The printer's hammer bank and its counterweight shuttle in opposite directions, 25 times a second, on a pair of parallel shafts. Design the shaft; at two per printer we need 3,000 a year.

Measure from mid-length. The shaft lies in saddles 17 mm wide, centred at ±164 mm, and is clamped there from above over 16 mm. Outside the saddles run the bank's bronze bushes, 16 mm long and centred at ±193 mm; between them run the counterweight's. All have 12.04 mm bores and travel 7 mm each way. They must never run off the end. The cover leaves room to ±212 mm.

Allow 60 N across the shaft at each outer bush. The print gap is 0.28 mm, so bending there should stay below 0.01 mm. The bushes are pressed in and then pushed over the shaft's ends.

The bushes reach 193 + 8 + 7 = 208 mm at the end of their travel. A length of 420 mm keeps them fully supported, with 1.5 mm to spare before the end chamfer, and still fits under the cover.

The diameter is 12 mm, for 0.04 mm of play in the bushes. At full travel an outer bush is centred 28 mm beyond the clamp. With 60 N there, the shaft bends 60 × 28³ / (3 × 206,000 × 1,018) = 0.002 mm, well inside the limit.

I use ground, hardened shaft steel, because bronze running on it for years should wear the cheap bush and not the shaft. The bar is bought hardened and ground, so the shop only cuts it to length with an abrasive wheel and grinds the ends; at about 60 HRC its skin would ruin an ordinary saw or turning tool. Both ends get a 0.5 mm chamfer; a sharp edge would shave the bushes as they go on. There are no flats or holes, since the clamps grip the plain surface.

CAD program (FreeCAD, mm):

```python
"""Guide shaft."""

import FreeCAD as App
import Part
from FreeCAD import Vector

RAIL_D = 12
RAIL_L = 420

half = Part.makeCylinder(RAIL_D / 2, RAIL_L / 2)
end_edges = [e for e in half.Edges if e.CenterOfMass.z > RAIL_L / 2 - 0.1]
half = half.makeChamfer(0.5, end_edges)

shaft = half.fuse(half.mirror(Vector(0, 0, 0), Vector(0, 0, 1)))

result = shaft
Part.show(result)
```
